The front of a small two-lens camera head needs a cover that hides the camera modules and protects the front from knocks. It sits on the flat rim of a moulded ring, 33.5 x 40 mm outside with 10 mm corners and a rim 1.5 mm wide. From the ring's centre, a 12 mm lens barrel stands 9.5 mm up and a 14 mm one 9.5 mm down, and both end 1.8 mm in front of the rim. The cameras are glued into the ring, whose holes leave each barrel 0.2 mm of play all round. Neither lens may be shaded. It must lift off for service and weigh little, since a small motor tilts the head. The maker doesn't cut carbon fibre; 2,000 a year.

The cover carries almost nothing, so it can be a flat piece of phenolic laminate, routed from sheet with a 1 mm cutter. At 1.5 mm thick it is stiff across this small span, and the lens barrels still end 0.3 mm in front of it, so its edges can't shade the picture.

Outside it measures 32 x 38.5 mm with 9.5 mm corners. That stops 0.75 mm inside the ring's edge and leaves about the same width lying on the rim, where adhesive tape holds it and lets it be prised off.

The lens holes are 12.2 and 14.2 mm, 0.1 mm clear all round, which keeps the gap small while the cover slips on without force, provided the barrels stand true. The ring's holes alone would let their spacing be 0.4 mm out, and the cover takes only 0.2 mm, so the cameras must be glued with a gauge over both barrels, its holes 12.1 and 14.1 mm. Two curved slots, 1.6 mm wide, flank each lens.

CAD program (FreeCAD, mm):

```python
"""Face plate."""

import math

import FreeCAD as App
import Part
from FreeCAD import Vector

FACE_T = 1.5
FACE_SIZE = (32, 38.5, 9.5)
LENS_Z = 9.5
DAY_LENS_D = 12
HEAT_LENS_D = 14


def slot_arc(y, radius, start, end, width):
    """Arc slot with round ends, centred on (0, y), angles in degrees."""
    centre = Vector(0, y, 0)
    a, b = math.radians(start), math.radians(end)
    mid = (a + b) / 2
    r = width / 2

    def polar(dist, angle):
        return centre + Vector(dist * math.cos(angle), dist * math.sin(angle), 0)

    start_tip = polar(radius, a) + Vector(r * math.sin(a), -r * math.cos(a), 0)
    end_tip = polar(radius, b) + Vector(-r * math.sin(b), r * math.cos(b), 0)
    inner, outer = radius - r, radius + r
    wire = Part.Wire([
        Part.Arc(polar(outer, a), polar(outer, mid), polar(outer, b)).toShape(),
        Part.Arc(polar(outer, b), end_tip, polar(inner, b)).toShape(),
        Part.Arc(polar(inner, b), polar(inner, mid), polar(inner, a)).toShape(),
        Part.Arc(polar(inner, a), start_tip, polar(outer, a)).toShape(),
    ])
    return Part.Face(wire).extrude(Vector(0, 0, FACE_T))


width, height, corner_r = FACE_SIZE
plate = Part.makeBox(width, height, FACE_T, Vector(-width / 2, -height / 2, 0))
corners = [e for e in plate.Edges if e.BoundBox.ZLength > FACE_T / 2]
plate = plate.makeFillet(corner_r, corners)

cuts = []
for y, d in ((LENS_Z, DAY_LENS_D), (-LENS_Z, HEAT_LENS_D)):
    cuts.append(Part.makeCylinder(d / 2 + 0.1, FACE_T, Vector(0, y, 0)))
    for start in (-26, 154):
        cuts.append(slot_arc(y, 9.7, start, start + 52, 1.6))

result = plate.cut(cuts)
Part.show(result)
```
